This is the front half of a toy robot's head, 200,000 a year, which a child turns 45 degrees each way against stops in the chest. From the middle of the ears' axis (Y up, Z forward), the rear half meets it at Z 0, 63.6 mm wide, and its screw tubes reach in to Z 7 with four 2.3 x 8 mm tapping screws; a visor 57.8 x 33 mm with a mask behind it, centred at Y 2.2, seats at Z 21, and its two 4.6 mm bosses at X ±23.5 reach back to a lamp board at Z 13.5 with lamps at X ±13.8. Both halves together hold ear caps (11.6 mm necks, 16 mm flanges inside X ±30.2) and a crown at Y 28 (14 mm neck, 3 mm wide fin), and turn in a 19.6 mm hole, which the chest's two halves close round the neck, from Y -21 to -24.8, with a 17 x 1.5 mm rubber ring at Y -28.7 and the stops' edges 7.4 mm beside and 13.1 mm before and behind the neck's axis.

The face should show no screws, and the ears, crown and neck must be trapped without glue. So I split the head at the ears' axis and let each half carry half of every seat: when it closes, the flanges of ears and crown are caught. The neck's flange is caught when the chest closes round it.

It is a white ABS moulding with 1.8 mm walls. The rim round the visor is thicker, up to 4.2 mm above it, and may show sink marks there. The visor lies in a recess whose back wall is at Z 21, with two 9 mm holes for the lamps. Two tubes with 5 mm bores run back to the lamp board. The visor's bosses pass through them, so one pair of screws clamps board and visor together.

Four bosses at X ±16, Y 15 and -10, take the screws from the rear half.

The neck is a half collar with a 13.2 mm bore for the lamp wires. Below the chest's wall it has a flange 24 mm across, then a groove for the rubber ring with a low lip to roll it over. Lugs 16 mm out at each side, 4 mm wide on this half, meet the stops before the wires are wrung. At 45 degrees a stop's edge bears 14.5 mm out, 1.5 mm from the lug's end. A twist of 1 N·m puts 1000 / (2 x 14.5) = 34 N on each stop, and on 1.5 x 1.8 mm that is 13 MPa. Lugs of 15 mm would leave only 0.5 mm of hold and 38 MPa, about the yield strength of ABS, so a child could round the corners off and turn the head past the stops. Of the two stops that take a twist, one bears on the rear half's lug, so I have asked that half's designer for 16 mm too.

CAD program (CadQuery, mm):

```python
"""Head front."""

import math
import cadquery as cq

WALL = 1.8
DRAFT = 0.6
SCREW_D = 2.3
PILOT_D = 1.8
BOSS_D = 4.6
TUBE_WALL = 1.3
GROOVE_W = 1.9
GROOVE_LIP = 0.9
GROOVE_OFF = 1.45
PIVOT_END = 3.7
EAR_Z = 186
HEAD_FRONT = [(0, 31.8, 29.3, 20, 0, 2.25, 2.8), (8, 31.7, 28.5, 19.8, 0.4, 2.25, 2.8), (15, 31.6, 26.3, 19.3, 1, 2.3, 2.8),
              (21, 31.5, 23, 18.4, 1.6, 2.45, 2.8), (24, 31.4, 21.9, 18, 2, 2.6, 2.8), (27.5, 31.3, 21.4, 17.5, 2, 2.65, 2.8)]
HEAD_SCREWS, HEAD_JOINT = [(x, y) for x in (-16, 16) for y in (15, -10)], 7
VISOR_HALF, VISOR_HIGH, VISOR_MID, VISOR_FULL = 29, 16.6, 2.2, 2.7
FACE_Z = 21
EYE_X = 13.8
VISOR_SCREWS = [(x, VISOR_MID) for x in (-23.5, 23.5)]
EYE_BOARD_Z = 13.5
EAR_X = 32.2
EAR_R = 13.2
EAR_NECK_R, EAR_FLANGE_R, EAR_SEAT = 5.8, 8, 30.2
CROWN_Y = 28
CROWN_NECK_R = 7
CROWN_WING, CROWN_WING_W = [(9.8, 27.4), (15, 25.9), (18.8, 24), (18.8, 25.5, 0.6), (15, 27.5, 8), (9.8, 29)], 3
NECK_Z, NECK_LAND, NECK_R, NECK_FLANGE_R, NECK_BORE_R, NECK_LUG_R, NECK_RING = 165, 3.8, 9.6, 12, 6.6, 16, 17
NECK_LUG_W = 8
NECK_FLANGE_T = 2.3
FAR = 150
UPRIGHT = (0, 1, 0)  # runs up the neck's axis
FLANKS = [(-1, 0, 0), (1, 0, 0)]


def slope(degrees):
    return math.tan(math.radians(degrees))


def turned(profile, axis=(0, 0, 1), start=(1, 0, 0), angle=360):
    """The profile (radius, height) turned about an axis through the origin, from the start direction on."""
    plane = cq.Plane((0, 0, 0), xDir=start, normal=cq.Vector(start).cross(cq.Vector(axis)))
    return cq.Workplane(plane).polyline(profile).close().revolve(angle, (0, 0), (0, 1))


def half_turned(profile, axis):
    """Only the half turn that lies in front of Z = 0."""
    return turned(profile, axis, cq.Vector(0, 0, 1).cross(cq.Vector(axis)).toTuple(), 180)


def hollow(profile, axis):
    """A whole turn of the profile, its seam away from the half that it cuts."""
    return turned(profile, axis, (0, 0, -1))


def pin(spot, d, z0, z1, draft=DRAFT):
    """A round post or core pin, d across at z0."""
    far = d / 2 - abs(z1 - z0) * slope(draft)
    return turned([(0, z0), (d / 2, z0), (far, z1), (0, z1)]).translate((*spot, 0))


def boss(spot, tip, root):
    """A screw boss from its tip to a wall."""
    return pin(spot, BOSS_D, tip, root, -DRAFT)


def pilot(spot, mouth, floor, d=PILOT_D):
    """The pilot hole of a tapping screw, with its lead-in and draft."""
    far = d / 2 - (floor - mouth) * slope(0.55)
    return turned([(0, mouth - 1), (SCREW_D / 2, mouth - 1), (SCREW_D / 2, mouth), (d / 2, mouth + 0.3), (far, floor), (0, floor)]).translate((*spot, 0))


def ring(inner, outer, z0, z1):
    return [(inner, z0), (outer, z0), (outer, z1), (inner, z1)]


def pivot_end(bore, flange):
    """The profile of a pivot from its end up to its flange: a low lip, which a friction ring of that bore is rolled over, and the ring's groove."""
    r, lip, end = bore / 2, bore / 2 + GROOVE_LIP, flange - PIVOT_END
    low, high = flange - GROOVE_OFF - GROOVE_W / 2, flange - GROOVE_OFF + GROOVE_W / 2
    return [(0, end - 0.15), (lip - 0.4, end), (lip, end + 0.4), (lip, low), (r, low + 0.05), (r, high - 0.05), (lip, high), (lip, flange - 0.05)]


def bow(half, high, power):
    """Half a superellipse over its width: a spline through points, with set end directions. power 2 is an ellipse, 3 is full."""
    turns = [k * math.pi / 400 for k in range(401)]
    rise = [math.sin(t) ** (2 / power) if 0 < k < 400 else 0 for k, t in enumerate(turns)]
    fine = [cq.Vector(half * math.copysign(abs(math.cos(t)) ** (2 / power), math.cos(t)), high * r, 0) for t, r in zip(turns, rise)]
    run = [0]
    for a, b in zip(fine, fine[1:]):
        run.append(run[-1] + (b - a).Length)
    points, i = [fine[0]], 0
    for k in range(1, 12):
        s = run[-1] * k / 12
        while run[i + 1] <= s:
            i += 1
        points.append(fine[i] + (fine[i + 1] - fine[i]) * ((s - run[i]) / (run[i + 1] - run[i])))
    points.append(fine[-1])
    ways = [cq.Vector(0, way * high, 0).normalized() * (run[-1] / 12) for way in (1, -1)]
    return cq.Edge.makeSpline(points, tangents=ways, parameters=list(range(13)), scale=False)


def oval(z, half, below, above, mid=0.0, power=2.0, lower_power=None):
    """A closed section at z, widest at mid."""
    wire = cq.Wire.assembleEdges([bow(half, above - mid, power), bow(half, below - mid, lower_power or power)])
    return wire.moved(cq.Location(cq.Vector(0, mid, z)))


def even(rows, count):
    """Rows at even steps, on curves that pass through the given ones and never overshoot them."""
    steps = [math.hypot(b[0] - a[0], max(abs(v - u) for u, v in zip(a[1:], b[1:]))) for a, b in zip(rows, rows[1:])]
    rates = [[(v - u) / h for u, v in zip(a, b)] for a, b, h in zip(rows, rows[1:], steps)]
    slopes = [rates[0], *([2 * p * q / (p + q) if p * q > 0 else 0 for p, q in zip(a, b)] for a, b in zip(rates, rates[1:])), rates[-1]]
    out = []
    for i in range(count):
        s, k = i * sum(steps) / (count - 1), 0
        while k < len(steps) - 1 and s > steps[k]:
            s, k = s - steps[k], k + 1
        t, h = s / steps[k], steps[k]
        out.append([(1 + 2 * t) * (1 - t) ** 2 * a + t * (1 - t) ** 2 * h * p + t * t * (3 - 2 * t) * b + t * t * (t - 1) * h * q for a, b, p,
                    q in zip(rows[k], rows[k + 1], slopes[k], slopes[k + 1])])
    return out


def inset(rows, wall, sizes):
    """The rows of the surface that lies one wall further in; so many sizes follow the station in each row."""
    out = []
    for k, row in enumerate(rows):
        a, b = rows[max(k - 1, 0)], rows[min(k + 1, len(rows) - 1)]
        rates = [(b[i] - a[i]) / (b[0] - a[0]) for i in range(1, sizes + 1)]
        shift = wall * sum(s / math.hypot(1, s) for s in rates) / sizes
        out.append([row[0] + shift, *(v + s * shift - wall * math.hypot(1, s) for v, s in zip(row[1:], rates)), *row[sizes + 1:]])
    return out


def cup_body(rows, wall=0.0, count=14):
    """A body along Z through rows (z, half width, up, down, widest at, fullness above, below); with a wall it reaches past its first row."""
    rows = inset(even(rows, count), wall, 3)
    if wall:
        rows[0][0] -= 0.8
    sections = [oval(z, half, -down, up, mid, above, below) for z, half, up, down, mid, above, below in rows]
    return cq.Workplane(obj=cq.Solid.makeLoft(sections))


BACK_Y = NECK_Z - EAR_Z  # where the head bears on the chest


def visor_shape(z, grow=0.0):
    return oval(z, VISOR_HALF + grow, VISOR_MID - VISOR_HIGH - grow, VISOR_MID + VISOR_HIGH + grow, VISOR_MID, VISOR_FULL)


def visor_prism(z0, z1, draft=1.0):
    return cq.Workplane(obj=cq.Solid.makeLoft([visor_shape(z0), visor_shape(z1, -(z1 - z0) * slope(draft))], True))


def head_room(wall=WALL):
    """The inside of a head shell: flat under the crown, and closed by the face wall."""
    level = CROWN_Y - wall
    slab = cq.Workplane("XY", origin=(0, 0, -FAR)).box(2 * FAR, 2 * FAR, FAR + FACE_Z - wall, centered=(True, True, False))
    room = cup_body(HEAD_FRONT, wall).cut(hollow([(0, level + 0.3), (16, level - 0.25), (16, 40), (0, 40)], UPRIGHT))
    return room.intersect(slab)


def head_shell():
    """The head shell with its ear pads, crown seat, and half of the neck."""
    foot = BACK_Y - NECK_LAND - 0.1
    under = foot - NECK_FLANGE_T
    neck = [*pivot_end(NECK_RING, under), (NECK_FLANGE_R, under + 0.05), (NECK_FLANGE_R, foot - 0.1), (NECK_R, foot), (NECK_R, BACK_Y + 0.05),
            (NECK_FLANGE_R, BACK_Y + 0.15), (NECK_FLANGE_R, BACK_Y + 4), (0, BACK_Y + 4)]
    shell = cup_body(HEAD_FRONT).faces(">Z").edges().fillet(1)
    for flank in FLANKS:
        shell = shell.union(half_turned([(0, 24), (EAR_R - 0.2, 24), (EAR_R - 0.2, EAR_X - 0.3), (0, EAR_X + 0.15)], flank))
    shell = shell.union(half_turned(neck, UPRIGHT))
    low, high = under + 0.1, foot - 0.4
    lug = cq.Workplane("XY").center(0, (low + high) / 2).rect(2 * NECK_LUG_R, high - low).extrude(NECK_LUG_W / 2, taper=DRAFT)
    shell = shell.union(lug)
    shell = shell.cut(hollow([(0, CROWN_Y + 0.2), (16, CROWN_Y - 0.35), (16, 40), (0, 40)], UPRIGHT))
    shell = shell.cut(head_room())
    seat = [(0, 20), (EAR_FLANGE_R + 0.4, 20), (EAR_FLANGE_R + 0.4, EAR_SEAT), (EAR_NECK_R + 0.15, EAR_SEAT + 0.1), (EAR_NECK_R + 0.15, 40), (0, 40)]
    for flank in FLANKS:
        shell = shell.cut(hollow(seat, flank))
    shell = shell.cut(hollow(ring(0, NECK_BORE_R, -40, -10), UPRIGHT))
    shell = shell.cut(hollow(ring(0, CROWN_NECK_R + 0.15, 20, 40), UPRIGHT))
    reach = CROWN_WING[2][0] + 0.2
    wing = cq.Workplane("XY", origin=(0, 21, -1)).box(2 * reach, 19, 1 + CROWN_WING_W / 2 + 0.1, centered=(True, False, False))
    return shell.cut(wing)


back = FACE_Z - WALL
part = head_shell().cut(visor_prism(FACE_Z, 29, draft=-1))
for spot in HEAD_SCREWS:
    part = part.union(boss(spot, HEAD_JOINT, back + 0.5))
for spot in VISOR_SCREWS:
    part = part.union(pin(spot, BOSS_D + 0.4 + 2 * TUBE_WALL, EYE_BOARD_Z, back + 0.5, -DRAFT))
for spot in HEAD_SCREWS:
    part = part.cut(pilot(spot, HEAD_JOINT, back))
for spot in VISOR_SCREWS:
    part = part.cut(pin(spot, BOSS_D + 0.4, EYE_BOARD_Z - 1, FACE_Z + 1, -DRAFT))
# the eye lamps shine through
eyes = cq.Workplane("XY", origin=(0, 0, FACE_Z - 3)).pushPoints([(x, VISOR_MID) for x in (-EYE_X, EYE_X)]).circle(4.5).extrude(4)

result = part.cut(eyes)
```
